At the head of a bench wafer machine, a front bar that carries two pivots hangs in front of a bulkhead, and this part joins its right end to that bulkhead. In mm right of the middle, forward of the bulkhead and up from the pivots' axis, the bulkhead has M4 clearance holes at (147.3, 0, ±44.5) with threaded ribs behind them, and the front bar has an end face at 142.5 with M4 threads at 296 forward and ±15 up, and a lip that starts 302 forward. A bearing block reaches out to 140, the body ends at 152.5, and a side shield's M3 screws arrive from outside at 28 and 278 forward, 7 below the axis. The front end carries 13 N, and a hand may add 20 N in any direction; the part is visible, wiped with dilute isopropanol, and built 60 times a year.

This bar is a cantilever 302 mm long, so its root matters most. I mill it from 6061 plate as a bar 10 mm thick and 50 mm high that ends in two ears, 104 mm high over both. The ears set the M4 screws 89 mm apart. With 33 N at the front screws, 296 mm out, the upper screw then sees about 33 × 296 / 89 = 110 N.

A thickness of 10 mm fills the room from the front bar's end face to the body's side. A sideways push of 20 N is the hardest load on it. At the rear shield screw, 274 mm from the bar's end, it gives 20 × 274 / (47 × 10² / 6) = 7 MPa. The same push pries at the ears over only 4.8 mm, from the screws to the bar's inner face, and so puts 20 × 302 / 4.8 / 2 = 630 N on each M4. Tightened to 2 N m, each clamps with about 2000 / (0.2 × 4) = 2500 N, so the joint stays shut.

The inside corners at the ears have an 8 mm radius, which a cutter leaves easily and which spreads the stress. The screws into the front bar are countersunk, so a wiping hand meets no heads there. The M3 threads for the shield go right through. Left sharp, the milled outer edges could cut a wiping hand, so they have a 0.5 mm chamfer. Only the edges that close on the bulkhead and on the front bar's lip stay sharp: a chamfer at the bulkhead would shorten the 4.8 mm to 4.3 and raise the pull on each M4 to 20 × 302 / 4.3 / 2 = 700 N. It is anodised black.

CAD program (OpenSCAD, mm):

```openscad
// Right side bar. x runs to the right from the middle of its thickness, which lies
// 147.5 right of the machine's middle; y to the rear from the bulkhead's face, so
// forward is negative; z up from the pivots' axis.

$fn = 96;

CLEAR = 4.5;       // M4
FLAT_HEAD = 2.24;  // diameters, ISO 10642
HALF = 152.5;
DEPTH = 305;
SKIN = 1.2;
INNER = HALF - SKIN;
RIB_T = 8;
RIB_X = INNER - RIB_T / 2;
HEAD_Z = 799;
HEAD_H = 50;
FRONT_BAR_T = 15;
SIDE_BAR_T = 10;
SIDE_BAR_X = HALF - SIDE_BAR_T / 2;
REBATE = 12;
CORNER_SCREW_Y = -296;
CORNER_SCREW_DZ = 15;
EAR_T = 12;
EAR_HALF = 52;
EAR_R = 8;
EAR_SCREW_DZ = 44.5;
EDGE = 0.5;        // chamfer on the edges that a hand meets
STANDOFF_Y = [-278, -28];
STANDOFF_Z = 792;
eps = 0.01;

// A rectangle between its edges.
module span(u0, u1, v0, v1) {
    translate([u0, v0]) square([u1 - u0, v1 - v0]);
}

// A through hole, down from the face at z = 0.
module bored(d, depth) {
    translate([0, 0, -depth - eps]) cylinder(d = d, h = depth + 2 * eps);
}

module countersunk(m, depth) {
    bored(CLEAR, depth);
    // the 90 degree head runs on past the face
    translate([0, 0, -0.62 * m])
        cylinder(r1 = m / 2, r2 = FLAT_HEAD * m / 2 + eps, h = 0.62 * m + eps);
}

module outline() {
    offset(r = -EAR_R) offset(delta = EAR_R) union() {
        span(FRONT_BAR_T - REBATE - DEPTH, 0, -HEAD_H / 2, HEAD_H / 2);
        span(-EAR_T, 0, -EAR_HALF, EAR_HALF);
    }
}

// What a chamfer takes off an edge at the origin, with the piece to the right and below.
module edge_section() {
    polygon([[-EDGE, -2 * EDGE], [2 * EDGE, EDGE], [-EDGE, EDGE]]);
}

// The edges on the bulkhead and on the front bar's lip are closed, and stay sharp.
module edge_cuts() {
    for (t = [0, 1]) mirror([0, 0, t]) {
        // across the ear's front corner
        translate([0, -EAR_T, EAR_HALF]) rotate([90, 0, 90])
            linear_extrude(height = SIDE_BAR_T + 1, center = true) edge_section();
        for (s = [0, 1]) mirror([s, 0, 0]) translate([SIDE_BAR_T / 2, 0, 0]) {
            // along the bar
            translate([0, -EAR_T - EAR_R, HEAD_H / 2]) rotate([90, 90, 0])
                linear_extrude(height = DEPTH) edge_section();
            // round the inside corner
            translate([0, -EAR_T - EAR_R, HEAD_H / 2 + EAR_R]) rotate([0, 90, 0])
                rotate_extrude(angle = 90) translate([EAR_R, 0]) edge_section();
            // up the ear's front
            translate([0, -EAR_T, HEAD_H / 2 + EAR_R]) rotate([0, 0, 180])
                linear_extrude(height = EAR_HALF) edge_section();
            // along the ear's end
            translate([0, 1, EAR_HALF]) rotate([90, 90, 0])
                linear_extrude(height = EAR_T + 2) edge_section();
        }
    }
}

difference() {
    rotate([90, 0, 90])
        linear_extrude(height = SIDE_BAR_T, center = true) outline();

    edge_cuts();

    for (t = [-1, 1]) {
        translate([RIB_X - SIDE_BAR_X, 0, t * EAR_SCREW_DZ])
            rotate([-90, 0, 0]) bored(CLEAR, EAR_T);
        translate([SIDE_BAR_T / 2, CORNER_SCREW_Y, t * CORNER_SCREW_DZ])
            rotate([0, 90, 0]) countersunk(4, SIDE_BAR_T);
    }
    for (y = STANDOFF_Y)
        translate([SIDE_BAR_T / 2, y, STANDOFF_Z - HEAD_Z])
            rotate([0, 90, 0]) bored(3, SIDE_BAR_T);
}
```
